This is the fixed housing under a robot arm's first joint. Heights are from its underside, radii from the joint axis. It bolts down with four M16 on a 180 mm square.

A drive carrier, 202.75 mm across and 17 mm thick, drops in flush with the top at 200 mm. It needs eight M6 threads on a 184 mm circle, a 6 mm dowel, and eight radial M4 set screws at 194 mm. A seal groove 207 mm across and 3 mm deep surrounds it. The drive hangs to 41 mm. The part turning above is 215 mm across.

On one side, 146 mm out, sits a connector plate 108 × 142 mm, centred at 87 mm, on M4 threads 90 × 128 mm apart, with cables passing behind. A bottom cover with four M4 on a 208 mm circle needs 4.5 mm of depth. The housing's earth lead needs an M3 thread inside. Brake stops give 480 N m. IP54, 60 a year.

A barrel, a square foot and a connector box in one sealed piece call for a casting. At 60 a year a wooden pattern pays, so it is sand-cast A356 with 1° of draft.

The barrel is 214.5 mm outside, just under the part above, with 5 mm walls. Its section modulus is about 168,000 mm³, so 480 N m gives 3 MPa; strength doesn't set the wall. The core leaves through the top, a 172 mm opening below and a 94 × 76 mm window behind the connectors.

Inside, a ledge 14 mm thick with a 170 mm bore carries the drive carrier and its M6 threads. The 203 mm bore above it and the seal groove leave 3.75 mm of rim.

The foot is 228 mm square with its corners cut. It stands on four pads 5 mm high, so it bears only near its screws, and the bottom cover fits between them. Each M16 gets a 32 mm spot face.

The part in CadQuery (millimetres):

```python
"""Base."""

import math
import cadquery as cq

PITCH = {3: 0.5, 4: 0.7, 5: 0.8, 6: 1, 8: 1.25, 16: 2}
CLEAR = {3: 3.4, 4: 4.5, 5: 5.5, 6: 6.6, 8: 9, 16: 17.5}
DRAFT = 1
LEAN = math.tan(math.radians(DRAFT))
BASE_D, BASE_H, BASE_WALL = 214.5, 200, 5
FOOT_SIDE, FOOT_T, FOOT_CORNER, FOOT_BOLTS = 228, 12, 288, 180
FOOT_PAD, FOOT_RELIEF, FOOT_SPOT = 72, 5, 32
BOTTOM_PCD = 208  # the heads of these screws show in the gaps between the pads
FOOT_BORE = 172
DECK_D, DECK_T, DECK_SCREW_Z = 203, 17, 194
RIM_GROOVE = (199, 207, 3)  # the seal's groove, half in the drive carrier and half in this part: bore, diameter, depth
LEDGE_BORE = 170
LEDGE_T = 14
DECK_PCD = 184
BOX_W, BOX_Y, BOX_H, BOX_WALL = 110, 146, 160, 6
WINDOW_W, WINDOW_H, WINDOW_Z = 94, 76, 78
PANEL_Z = 87
PANEL_SCREWS = (90, 128)


def turned(points):
    """The solid of revolution about z, from corners (diameter, z) or (diameter, z, radius)."""
    corners = [(p[0] / 2, p[1]) for p in points]
    sketch = cq.Sketch().polygon([*corners, corners[0]])
    for d, z, radius in (p for p in points if len(p) > 2):
        sketch = sketch.reset().vertices(cq.selectors.NearestToPointSelector((d / 2, z, 0))).fillet(radius)
    return cq.Workplane("XZ").placeSketch(sketch.reset()).revolve(360, (0, 0, 0), (0, 1, 0))


def stepped_hole(d, depth, core, deep):
    """The cutter of a blind tapped or reamed hole, with its mouth at the origin and its drill point down."""
    return turned([(0, 0), (d, 0), (d, -depth), (core, -depth), (core, -deep), (0, -deep - 0.182 * core)]).val()


def base_outside():
    half, ridge, far = FOOT_SIDE / 2, FOOT_T + FOOT_SIDE / 2 * LEAN + 0.2, FOOT_SIDE / 2 + 1
    side = far - half * LEAN
    plan = (
        cq.Workplane("XY")
        .polyline([(half, -side), (half, side), (0, far), (-half, side), (-half, -side), (0, -far)])
        .close()
        .extrude(2 * FOOT_T)
    )
    foot = (
        cq.Workplane("XZ")
        .polyline([(-half, 0), (half, 0), (half, ridge - half * LEAN), (0, ridge), (-half, ridge - half * LEAN)])
        .close()
        .extrude(FOOT_SIDE, both=True)
        .intersect(plan)
        .intersect(cq.Workplane("XY").box(FOOT_CORNER, FOOT_CORNER, 4 * FOOT_T).rotate((0, 0, 0), (0, 0, 1), 45))
    )
    drum = turned([(0, FOOT_T - 1), (BASE_D + 9, FOOT_T - 1), (BASE_D, FOOT_T + 3, 4), (BASE_D, BASE_H), (0, BASE_H)])

    # for the connectors
    w, drop = BOX_W / 2, BOX_W / 2 * LEAN
    top = BOX_H + 0.5
    box = (
        cq.Workplane("XZ")
        .polyline([(0, FOOT_T), (w, FOOT_T + drop), (w, top - drop), (0, top), (-w, top - drop), (-w, FOOT_T + drop)])
        .close()
        .extrude(-BOX_Y)
        .edges("|Y")
        .edges(cq.selectors.BoxSelector((-w - 1, -1, BOX_H - 2), (-w + 1, BOX_Y + 1, BOX_H + 2))
               + cq.selectors.BoxSelector((w - 1, -1, BOX_H - 2), (w + 1, BOX_Y + 1, BOX_H + 2)))
        .fillet(4)
    )
    return foot.union(drum).union(box)


def base_room():
    """The core, with its prints above, below and through the window behind the connectors."""
    inner, half, ledge = BASE_D - 2 * BASE_WALL, WINDOW_W / 2, BASE_H - DECK_T
    room = turned([(0, -30), (FOOT_BORE, -30), (FOOT_BORE, FOOT_T - 1), (inner, FOOT_T - 1, 8), (inner, ledge - LEDGE_T - 12, 5),
                   (LEDGE_BORE, ledge - LEDGE_T), (LEDGE_BORE, BASE_H + 30), (0, BASE_H + 30)])
    pocket = (
        cq.Workplane("XY")
        .box(BOX_W - 2 * BOX_WALL, 70, BOX_H - FOOT_T - 2 * BOX_WALL)
        .edges("|Y")
        .fillet(5)
        .faces(">Y")
        .edges()
        .fillet(3)
        .translate((0, BOX_Y - 7 - 35, (BOX_H + FOOT_T) / 2))
    )
    outline = (
        cq.Sketch()
        .polygon([(half, WINDOW_H / 2), (0, WINDOW_H / 2 + 1), (-half, WINDOW_H / 2), (-half, -WINDOW_H / 2),
                  (0, -WINDOW_H / 2 - 1), (half, -WINDOW_H / 2), (half, WINDOW_H / 2)])
        .vertices("<X or >X")
        .fillet(6)
        .reset()
    )
    window = cq.Workplane("XZ", origin=(0, BOX_Y + 25, WINDOW_Z)).placeSketch(outline).extrude(40)
    return room.union(pocket).union(window)


base = base_outside().cut(base_room())

# it stands on four pads
base = (
    base
    .cut(cq.Workplane("XY").box(2 * FOOT_PAD, 2 * FOOT_SIDE, 2 * FOOT_RELIEF))
    .cut(cq.Workplane("XY").box(2 * FOOT_SIDE, 2 * FOOT_PAD, 2 * FOOT_RELIEF))
)

rim = cq.Workplane("XY", origin=(0, 0, BASE_H))
base = base.cut(rim.circle(DECK_D / 2).extrude(-DECK_T)).cut(rim.circle(RIM_GROOVE[1] / 2).extrude(-RIM_GROOVE[2]))

# foot bolts and the flats under their heads
base = (
    base
    .cut(cq.Workplane("XY").rarray(FOOT_BOLTS, FOOT_BOLTS, 2, 2).circle(CLEAR[16] / 2).extrude(FOOT_T + 2))
    .cut(cq.Workplane("XY", origin=(0, 0, FOOT_T)).rarray(FOOT_BOLTS, FOOT_BOLTS, 2, 2).circle(FOOT_SPOT / 2).extrude(4))
)

# bottom screws
bottom_tap = stepped_hole(4, FOOT_T - FOOT_RELIEF, 4 - PITCH[4], FOOT_T - FOOT_RELIEF + 2 * PITCH[4])
base = base.cut(
    cq.Workplane(cq.Plane((0, 0, FOOT_RELIEF), (1, 0, 0), (0, 0, -1)))
    .polarArray(BOTTOM_PCD / 2, 0, 360, 4)
    .eachpoint(lambda loc: bottom_tap.moved(loc), True)
)

# earth screw
earth = math.radians(22.5 + 2 * 45)
EARTH_SPOT = (DECK_PCD / 2 * math.cos(earth), DECK_PCD / 2 * math.sin(earth))  # a driver reaches it through the ledge's hole
base = base.cut(
    cq.Workplane("XY", origin=(0, 0, FOOT_RELIEF)).pushPoints([EARTH_SPOT]).circle(3 / 2).extrude(FOOT_T - FOOT_RELIEF - 1)
)

# ledge screws and dowel
ledge_dowel = stepped_hole(6, 6.2, 5.8, 7)
base = (
    base
    .cut(cq.Workplane("XY", origin=(0, 0, BASE_H - DECK_T)).polarArray(DECK_PCD / 2, 22.5, 360, 8).circle(6 / 2).extrude(-LEDGE_T - 8))
    .cut(cq.Workplane(obj=ledge_dowel).translate((DECK_PCD / 2, 0, BASE_H - DECK_T)))
)

# panel screws
base = base.cut(cq.Workplane("XZ", origin=(0, BOX_Y, PANEL_Z)).rarray(*PANEL_SCREWS, 2, 2).circle(4 / 2).extrude(12))

# deck screws, which point at the z axis
deck_tap = cq.Solid.makeCylinder(4 / 2, 7, cq.Vector(0, 0, 0), cq.Vector(-1, 0, 0))
base = base.cut(
    cq.Workplane("XY", origin=(0, 0, DECK_SCREW_Z))
    .polarArray((BASE_D + 0.4) / 2, 0, 360, 8)
    .eachpoint(lambda loc: deck_tap.moved(loc), True)
)

result = base
```
